Please design the main cover over the motor that swings the robot's right leg sideways. One per robot, 50 a year, indoors, painted black. It only keeps hands and dust off.

Measure from the motor's axis, which runs fore and aft: y back, z up, +x toward the robot's middle.
- In front is a round-topped metal plate, radius 41, whose rear face is at y = 10.
- The motor is 78 mm in diameter to y = 25, then 76 to y = 57, then 67 to y = 68. It has M3 threads in its sides at y = 22.5, z = 0.
- The metal base below has its top at z = -40; its ribs are 78.8 wide and reach up to z = -15.
- A separate rear lid meets this cover at y = 83 and brings screw tabs at y = 77, z = 0, on both sides.
- Two 6 mm leads leave toward +x at y = 64, z = ±7.5. They are already plugged in when the cover goes on from above.

The leads decide how this cover is built. They are in place first, so the side toward the robot's middle has a slot 9 mm wide, open at the bottom and ending at z = 13. The cover drops over both leads without unplugging them. The slot alone stays open for more than 20 mm below the lower lead: a 12 mm test finger doesn't pass, but dust does. So a sheet of 2 mm self-adhesive foam rubber, 20 x 58 mm, is stuck over it from outside once the cover is on, level with the cover's lower edge. Up its middle it has a 5 mm hole for each lead, 32 and 47 mm from the lower edge, and a slit from below through both, so that it goes round the leads without unplugging them.

The form is an arch of radius 41, flush with the plate in front and 0.4 mm behind it. The wall is 1.6 mm: a 2 mm wall would leave a radius of 39, exactly the motor's, while 1.6 leaves 0.4 mm. The straight sides follow the base's ribs and stop 0.2 mm above the base. At 1.6 mm they would have no gap to the ribs: both measure 78.8 mm, and a sintered cover can come out 0.3 mm narrow. So the sides are thinned from inside to 1.4 mm from z = -14 down, which leaves 0.2 mm beside each rib, 0.4 mm in all.

Two M3 screws go through the sides into the motor housing. At the rear, two local pads 4 mm thick take small screws into the lid's tabs, with their heads sunk 2.2 mm. A fine groove crosses the arch at y = 34; it is 0.5 mm deep, and leaves 0.9 mm where the sides are thinned.

At 50 a year a mould can't pay, so it is sintered PA12, painted.

The model, in FreeCAD:

```python
"""Right roll cover."""

import FreeCAD as App
import Part
from FreeCAD import Vector

HIP_DROP = 108
LEFT, RIGHT = 1, -1
CLEARANCE = {2: 2.4, 2.5: 2.9, 3: 3.4, 4: 4.5, 5: 5.5, 6: 6.6, 8: 9}  # ISO 273, medium
SEAM = 0.4
PAD, TAB_WIDTH, HEAD_SEAT = 4, 7, 2.2  # a shell screw passes a pad of one shell into a tab of the next
PLATE = 5
LINK_FACE = 6
LINK = 6
MOTOR_FRONT, WINDING, WINDING_GAP = -21, 3.5, 0.5  # the stator's iron, and the potted coil heads at each end of it
SHIELD = 2
POST = 2.5
BOARD = 1.6
SOCKET_Y = 7.5
LEAD_HEIGHT = 2.9
STACK = 20
ARCH_R, ARCH_Y, ARCH_WALL, ARCH_SCREW, ARCH_SEAMS = 41, (5, 100), 1.6, (22.5, 0), (34, 83)
RIB_TOP, RIB_PLAY = -15, 0.2  # the base's ribs are as wide as the arch is inside
YAW_FACE = 56
X = Vector(1, 0, 0)
ARCH_BASE = YAW_FACE - HIP_DROP + LINK_FACE


def arch(radius, bottom, start, end):
    top = Part.Arc(Vector(radius, start, 0), Vector(0, start, radius), Vector(-radius, start, 0)).toShape()
    sides = Part.makePolygon([Vector(-radius, start, 0), Vector(-radius, start, bottom),
                              Vector(radius, start, bottom), Vector(radius, start, 0)])
    return Part.Face(Part.Wire([top] + sides.Edges)).extrude(Vector(0, end - start, 0))


side = RIGHT

end = MOTOR_FRONT - STACK - WINDING - WINDING_GAP - SHIELD
leads = ARCH_Y[0] + PLATE - end + POST + BOARD + LEAD_HEIGHT

front, bottom = ARCH_Y[0] + PLATE + SEAM, ARCH_BASE + LINK
part = arch(ARCH_R, bottom + 0.2, front, ARCH_SEAMS[1] - SEAM / 2)

# the room inside, less the screw pads
room = arch(ARCH_R - ARCH_WALL, bottom, front, ARCH_Y[1] - ARCH_WALL)
screw_y = ARCH_SEAMS[1] - 6
for way in (LEFT, RIGHT):
    room = room.cut(Part.makeCylinder((TAB_WIDTH + 1) / 2, 2 * PAD, Vector(way * (ARCH_R - PAD), screw_y, 0), X * way))
part = part.cut(room)
for way in (LEFT, RIGHT):
    part = part.cut(Part.makeCylinder(4.8 / 2, 2 * PAD, Vector(way * (ARCH_R - HEAD_SEAT), screw_y, 0), X * way))
    part = part.cut(Part.makeCylinder(2.6 / 2, PAD + 1, Vector(way * ARCH_R, screw_y, 0), X * -way))

beside_ribs = ARCH_R - ARCH_WALL + RIB_PLAY
part = part.cut(Part.makeBox(2 * beside_ribs, ARCH_Y[1], RIB_TOP + 1 - ARCH_BASE,
                             Vector(-beside_ribs, 0, ARCH_BASE)))  # thins the sides beside the ribs

groove = arch(ARCH_R + 1, ARCH_BASE, ARCH_SEAMS[0], ARCH_SEAMS[0] + 1)
groove = groove.cut(arch(ARCH_R - 0.5, ARCH_BASE - 1, ARCH_SEAMS[0], ARCH_SEAMS[0] + 1))
part = part.cut(groove)

part = part.cut(Part.makeCylinder(CLEARANCE[3] / 2, 2 * ARCH_R + 2, Vector(-ARCH_R - 1, *ARCH_SCREW), X))

# the cover drops over the leads, then slit foam rubber closes the slot
radius, top = 4.5, SOCKET_Y + 1
slot_top = Part.Arc(Vector(0, leads + radius, top), Vector(0, leads, top + radius), Vector(0, leads - radius, top)).toShape()
slot_sides = Part.makePolygon([Vector(0, leads - radius, top), Vector(0, leads - radius, ARCH_BASE),
                               Vector(0, leads + radius, ARCH_BASE), Vector(0, leads + radius, top)])
slot = Part.Face(Part.Wire([slot_top] + slot_sides.Edges)).extrude(X * (-side * 50))
part = part.cut(slot)

result = part.removeSplitter()
Part.show(result)
```
